A guide post, 6 m long and 200 mm square in section, hangs under a bridge from this part at its head. Measured from the post's axis, the seat above has eight M20 threads at (±160, ±70) and (±70, ±160) mm. Four ribs, 10 mm thick, stand in the middle of the post's sides and reach 90 mm out from them. The posts must be set to gauge on site by 3 mm in any direction. A brake stop at the lowest working position bends the joint with 11.4 kN m either way, and wide washers of 39 mm are used. Annual need: 24, for a damp hall.

The moment is shared by the bolts in proportion to their distance. The outermost pull with 11.4e6 × 160 / 122,000 = 15 kN each, which is light for M20. Two of them pry on the plate 60 mm outside the post wall. Over its 400 mm width a 25 mm plate then sees about 43 MPa.

The holes are 26 mm, which gives an M20 bolt the 3 mm of movement asked for, and the 39 mm washers still bridge them. The plate is 400 mm square, so 27 mm of metal remains outside the outer holes, and its corners are rounded to 20 mm.

S355 suits welding to the post and ribs. The outline is laser-cut and the holes are drilled. The washers clear the post by 40 mm, which leaves room for the weld.

The part in CadQuery (millimetres):

```python
"""Post flange."""

import cadquery as cq

POST_FLANGE_L, POST_FLANGE_W, POST_FLANGE_T = 400, 400, 25
POST_HOLE_D = 26
POST_BOLTS = [(i * a, j * b) for a, b in ((160, 70), (70, 160)) for i in (-1, 1) for j in (-1, 1)]


def plate(l, w, t, corner, *holes):
    """A rectangular plate on z = 0; each group of holes is a diameter and its places."""
    part = (
        cq.Workplane("XY")
        .box(l, w, t, centered=(True, True, False))
        .edges("|Z")
        .fillet(corner)
    )
    for d, places in holes:
        part = part.cut(cq.Workplane("XY").pushPoints(places).circle(d / 2).extrude(t))
    return part


result = plate(POST_FLANGE_L, POST_FLANGE_W, POST_FLANGE_T, 20, (POST_HOLE_D, POST_BOLTS))
```
